A spur wheel is needed to pass a servo motor's drive to the hollow input hub of a robot's base reducer, 300 a year. Heights count from the hub's face: the hub has a 108 mm pilot, a 160 mm flange and six M6 threads on 140 mm, and cables pass through its middle; the mating pinion has 26 teeth, module 2.5, 20° pressure angle, lies 177.5 mm from the axis and spans −2 to 20 mm. The wheel runs in grease at up to 600 rpm with 250 N m at peak, in a room 303 mm across whose ceiling is at 22 mm.

Centre distance and pinion settle the tooth count: 2 × 177.5 / 2.5 − 26 = 116. The peak tooth force is 250 / 0.145 = 1.7 kN.

With a face 18 mm wide I estimate a flank pressure of about 700 MPa at that peak. 42CrMo4 tempered to 320 HB bears 750. So the ring can be tempered first and hobbed last, and no quench distorts the teeth afterwards. The pinion overlaps the wheel by 2 mm on either side, which forgives small errors in height.

The bore is ground to the 108 mm pilot, and the teeth are cut from that bore, so they run true to the hub. The web is 10 mm thick, and the M6 heads end at 16 mm, inside the wheel's own width and clear of the ceiling. Outside the web a rim of about 11 mm remains under the teeth. Each tooth is thinned by 0.06 mm as its share of the backlash.

The part in build123d (millimetres):

```python
"""Centre gear 1."""

from collections import namedtuple
from math import acos, cos, degrees, pi, radians, sin, tan
from build123d import *

CLEARANCE = {3: 3.4, 4: 4.5, 5: 5.5, 6: 6.6, 8: 9, 10: 11, 12: 13.5, 16: 17.5, 20: 22}
DRILL_POINT = 140
X = Vector(1, 0, 0)
Y = Vector(0, 1, 0)
Z = Vector(0, 0, 1)


def facing(at, axis, across=None):
    return Plane(origin=at, z_dir=axis, x_dir=across or (Y if abs(Vector(axis).X) > 0.9 else X))


def spaced(count, first=0):
    return tuple(first + 360 * k / count for k in range(count))


def polar(radius, angle):
    return radius * cos(radians(angle)), radius * sin(radians(angle))


def on(plane, points, z=0):
    return [plane.from_local_coords((x, y, z)) for x, y in points]


def circle_of(diameter, angles):
    return tuple(polar(diameter / 2, a) for a in angles)


Stage = namedtuple("Stage", "module wheel pinion hub pilot m circle bearing seal sleeve pinion_hub")
STAGE_1 = Stage(2.5, 116, 26, 160, 108, 6, 140, (100, 125, 13), (90, 110, 10), 90, 52)
WHEEL_WIDTH = 18
WHEEL_WEB = 10
BACKLASH = 0.12


def rounded_edges(points):
    """The edges round corners (x, y) or (x, y, radius); the last leads back to the first corner."""
    spots, edges, ends = [Vector(*p[:2]) for p in points], [], []
    for k, corner in enumerate(spots):
        radius = points[k][2] if len(points[k]) > 2 else 0
        back, ahead = (spots[k - 1] - corner).normalized(), (spots[(k + 1) % len(spots)] - corner).normalized()
        if radius:
            half = acos(back.dot(ahead)) / 2
            ends.append((corner + back * (radius / tan(half)), corner + (back + ahead).normalized() * (radius / sin(half) - radius), corner + ahead * (radius / tan(half))))
        else:
            ends.append((corner,))
    for k, end in enumerate(ends):
        if len(end) == 3:
            edges.append(Edge.make_three_point_arc(*end))
        edges.append(Edge.make_line(end[-1], ends[(k + 1) % len(ends)][0]))
    return edges


def rounded(points):
    return Face(Wire(rounded_edges(points)))


def turned(profile, plane=Plane.XY):
    """A profile of corners (radius, height) or (radius, height, blend), revolved about the plane's z."""
    return Solid.revolve(plane * (Plane.XZ * rounded(profile)), 360, Axis(plane.origin, plane.z_dir))


class Holes(namedtuple("Holes", "name plane points d depth kind m thread pitch", defaults=("drill", 0, 0, 0))):
    """Holes down from the plane: drilled, flat-bottomed, reamed or tapped."""

    def solids(self):
        r = self.d / 2
        tip = 0 if self.kind == "flat" else r / tan(radians(DRILL_POINT / 2))
        mouth = [(r, -self.thread), (self.m / 2, -self.thread), (self.m / 2, 3)] if self.m else [(r, 3)]
        return [turned([(0, -self.depth - tip), (r, -self.depth), *mouth, (0, 3)], facing(p, self.plane.z_dir)) for p in on(self.plane, self.points)]


def through(name, plane, points, m, depth):
    return Holes(name, plane, points, CLEARANCE[m], depth + 1)


def machine(features):
    """Takes the features off the part that is being built."""
    add([solid for feature in features for solid in feature.solids()], mode=Mode.SUBTRACT, clean=False)


Lathe = namedtuple("Lathe", "outside inside")


def top(z):
    return Plane.XY.offset(z)


def band(d, low, high, c=0.5):
    """A diameter with both edges chamfered; a negative chamfer suits a bore."""
    return [(d / 2 - c, low), (d / 2, low + abs(c)), (d / 2, high - abs(c)), (d / 2 - c, high)]


def gear_face(module, teeth):
    """An involute wheel, 20 degrees, with a tooth on +x."""
    pitch = module * teeth / 2
    base, tip, root = pitch * cos(radians(20)), pitch + module, pitch - 1.25 * module

    def half(r):
        a = acos(min(base / r, 1))
        return degrees((pi * module / 2 - BACKLASH / 2) / (2 * pitch) + tan(radians(20)) - radians(20) - tan(a) + a)

    radii, edges = [root + (tip - root) * k / 5 for k in range(6)], []
    for a in spaced(teeth):
        up, down = [polar(r, a - half(r)) for r in radii], [polar(r, a + half(r)) for r in reversed(radii)]
        edges += [Edge.make_spline([Vector(*p) for p in up]), Edge.make_three_point_arc(up[-1], polar(tip, a), down[0]), Edge.make_spline([Vector(*p) for p in down]),
                  Edge.make_three_point_arc(down[-1], polar(root, a + 180 / teeth), polar(root, a + 360 / teeth - half(root)))]
    return Face(Wire(edges))


def wheel_blank(stage):
    tip, recess = stage.module * (stage.wheel + 2) / 2, stage.module * stage.wheel / 2 - 14
    return Lathe([(tip, 0), (tip, WHEEL_WIDTH)], [*band(stage.pilot, 0, WHEEL_WEB, -0.5), (recess - 3, WHEEL_WEB), (recess, WHEEL_WEB + 3), (recess, WHEEL_WIDTH)])


def wheel_screws(stage):
    return circle_of(stage.circle, spaced(6))


def wheel_cuts(stage):
    return [through("hub screws", top(WHEEL_WEB), wheel_screws(stage), stage.m, WHEEL_WEB)]


stage = STAGE_1

with BuildPart() as gear:
    extrude(gear_face(stage.module, stage.wheel), WHEEL_WIDTH, dir=Z)
    add(turned([(0, 0), *wheel_blank(stage).inside, (0, WHEEL_WIDTH)]), mode=Mode.SUBTRACT)
    machine(wheel_cuts(stage))

result = gear.part
```
